Behind each port of a pod opener is a lift bay, open toward the clean side. Cover it, but let the carriage run.

Datum: the port's centre line at floor level, on the wall plate's rear face; right is plus. M3 threads are 198 mm to each side at heights of 65, 215, 400, 577 and 887 mm, and 80 mm to each side at 887. The bay is 403 mm wide, from 72 to 880 mm high.

The carriage is 130 mm wide where it comes out to the rear, and its lowest point is 285 mm up. The cover must come off with the carriage in place. A connector panel spans −75 to +95 mm, up to 116 mm. A vacuum switch at +187, 162 mm up, must be read and set; its face is 20 × 30 mm.

Wall posts begin 204 mm to each side. A moving tube loop rolls lightly against the inside. 300 a year.

All the neighbours lie in one plane, so a flat sheet does the job: 5052-H32, laser cut and anodised, without a bend.

It is 406 mm wide, 1 mm clear of each post, and reaches from 60 to 894 mm. A lane of 136 mm starts at 282 mm and is open at the top, so that the cover comes off past the carriage. The carriage has 3 mm at each side and 3 mm below. The lane cannot be closed, so air from the clean side leaks out through it.

The lane leaves two tall flanks, with 310 mm between their upper outer screws, and the tubes press on one of them. So the sheet is 2.5 mm thick. Against 1.5 mm that is (2.5 / 1.5)³ = 4.6 times as stiff.

A notch at the bottom clears the connector panel by 1 mm. A 22 × 38 mm window shows the vacuum switch, so nobody removes the cover to set it.

CAD program (OpenSCAD, mm):

```openscad
// Rear cover. With the carriage up, it swings out bottom first.
// The origin lies on the wall plate's front face, 15 mm ahead of the brief's datum; y runs to the rear.

$fn = 96;

PLATE_T = 15;
PLATE_BOTTOM = 54;
HOUSING_TOP = 898;
WALL = 18;
BAY_BOTTOM = PLATE_BOTTOM + WALL;
BAY_TOP = HOUSING_TOP - WALL;
LUG_Z = [215, 400, 577];
COVER_T = 2.5;
COVER_HALF = 203;  // 1 clear of the wall posts
COVER_BOTTOM = 60;
COVER_TOP = 894;
COVER_R = 3;
LANE_HALF = 68;  // 3 clear of the carriage at each side
LANE_BOTTOM = 282;
GAUGE_WINDOW = [22, 38, 3];  // width, height, corner radius
COVER_SCREW_X = 198;
VACUUM_X = 187;
VACUUM_SWITCH_Z = 162;
PANEL_X = 10;
PANEL_HALF = 85;
PANEL_H = 62;
NOTCH_R = 2;
CLEARANCE = 3.4;  // M3
eps = 0.1;

notch = PANEL_HALF + 1;
notch_top = PLATE_BOTTOM + PANEL_H + 1;

// Screw places in (x, z)
REAR_COVER_SCREWS = [
    for (s = [-1, 1]) each [
        for (z = concat([BAY_BOTTOM - 7], LUG_Z)) [s * COVER_SCREW_X, z],
        for (x = [80, COVER_SCREW_X]) [s * x, BAY_TOP + 7]
    ]
];

// Extrudes a profile in (x, z) from y0 to y1.
module along_y(y0, y1) {
    translate([0, y1, 0])
        rotate([90, 0, 0])
            linear_extrude(y1 - y0)
                children();
}

// A round-cornered rectangle, centred.
module panel(w, h, r) {
    offset(r = r)
        square([w - 2 * r, h - 2 * r], center = true);
}

// The plate with the lane open at the top, all corners rounded.
module outline() {
    offset(r = COVER_R) offset(r = -2 * COVER_R) offset(delta = COVER_R)
        difference() {
            translate([-COVER_HALF, COVER_BOTTOM])
                square([2 * COVER_HALF, COVER_TOP - COVER_BOTTOM]);
            translate([-LANE_HALF, LANE_BOTTOM])
                square([2 * LANE_HALF, COVER_TOP - LANE_BOTTOM + 10]);
        }
}

// The notch around the panel, open at the bottom.
module panel_notch() {
    h = notch_top - COVER_BOTTOM + 10;
    translate([PANEL_X, notch_top - h / 2])
        panel(2 * notch, h, NOTCH_R);
}

difference() {
    along_y(PLATE_T, PLATE_T + COVER_T)
        difference() {
            outline();
            panel_notch();
        }

    // to read and set the vacuum switch
    along_y(PLATE_T - eps, PLATE_T + COVER_T + eps)
        translate([VACUUM_X, VACUUM_SWITCH_Z])
            panel(GAUGE_WINDOW[0], GAUGE_WINDOW[1], GAUGE_WINDOW[2]);

    // Clearance holes
    along_y(PLATE_T - eps, PLATE_T + COVER_T + eps)
        for (p = REAR_COVER_SCREWS)
            translate(p)
                circle(d = CLEARANCE);
}
```
